On top of the mower's height dial there is a round recess, 46.3 mm across and 1.6 mm deep. In its middle is the screw that holds the dial. I need a cover for it that also shows the owner which way the dial points, toward the ticks on a ring outside the dial. The ticks are 36° apart, one for each 5 mm of cut; when the dial is turned anticlockwise to its stop, it points to the tick at the mower's front. It is held by an adhesive pad and must come off again, undamaged, when somebody needs the screw. It turns with the dial, carries no load but a thumb, and sits in full sun and rain. It should lie level with the dial's top. The yearly number is 20,000.

The cap is a flat disc, 46 mm across and 1.6 mm thick. It drops into the recess with 0.15 mm of play all round and ends level with the dial, but for the thickness of the thin pad. With a plain rim it couldn't be counted on to come off undamaged: a knife blade is about 0.4 mm thick and doesn't enter that gap, and a razor blade of 0.1 mm is too weak to lift the cap off its pad. So the rim has a notch opposite the pointer, 6 mm wide, 2 mm deep and right through, and behind it the underside is hollowed, 0.8 mm deep at the notch and running out to nothing over another 2 mm. There the tip of a small screwdriver, 0.5 mm thick, gets under the cap and levers on the recess's edge. The slant leaves the lip its full 1.6 mm at the root; a hollow of even depth would leave 0.8 mm, with four times the bending stress. The pad stays clear of both.

The pointer is a triangle with round corners, sunk 0.4 mm into the top, about 12.5 mm wide and 11 mm long, with its tip toward the rim. A printed arrow would need another operation and would wear off under thumbs. This one comes out of the mould, and 1.2 mm of wall is left under it. Nothing in the round recess sets the pointer's angle, so the dial is first turned anticlockwise to its stop, and the cap is then stuck on with its tip toward the tick at the mower's front. The same goes for a cap that has been off.

ASA keeps its colour in the sun and can match the dial. The disc is gated underneath, in the middle, where the mark lies hidden over the screw, so the rim and the face stay clean.

The model, in build123d:

```python
"""Dial cap. The disc that hides the dial's screw, with the pointer sunk in it."""

import math
from build123d import *

CUT = Mode.SUBTRACT
DRAFT = 1.0
DIAL_CAP_D, DIAL_CAP_T = 46, 1.6
PRY_NOTCH_W, PRY_NOTCH_DEPTH = 6, 2  # through the rim, for a small screwdriver
PRY_HOLLOW_L, PRY_HOLLOW_H = 2, 0.8  # under the cap behind the notch; it runs out in a slant


def slope(degrees):
    return math.tan(math.radians(degrees))


def outline(points, radius=0, plane=Plane.XY):
    """A polygon with round corners, as a face on a plane."""
    face = Face(Wire.make_polygon([(*p, 0) for p in points]))
    face = face if face.normal_at().Z > 0 else Face(Wire.make_polygon([(*p, 0) for p in reversed(points)]))
    return plane * (face.fillet_2d(radius, face.vertices()) if radius else face)


def cone(d, z0, z1, draft=DRAFT, at=(0, 0)):
    """A pin, boss or hole that is d across at z0 and widens toward z1."""
    plane, high = Plane((*at, z0), z_dir=(0, 0, z1 - z0)), abs(z1 - z0)
    return Solid.make_cone(d / 2, d / 2 + high * slope(draft), high, plane) if draft else Solid.make_cylinder(d / 2, high, plane)


with BuildPart() as cap:
    add(cone(DIAL_CAP_D, 0, DIAL_CAP_T, 0))
    extrude(outline([(0, -20), (7, -8), (-7, -8)], 1, Plane.XY.offset(DIAL_CAP_T)), -0.4, mode=CUT)
    lip = DIAL_CAP_D / 2 - PRY_NOTCH_DEPTH
    pry_room = [(lip - PRY_HOLLOW_L, 0), (lip, PRY_HOLLOW_H), (lip, DIAL_CAP_T), (DIAL_CAP_D / 2 + 1, DIAL_CAP_T), (DIAL_CAP_D / 2 + 1, 0)]  # y, z
    extrude(outline(pry_room, plane=Plane.YZ), PRY_NOTCH_W / 2, both=True, mode=CUT)

result = cap.part
```
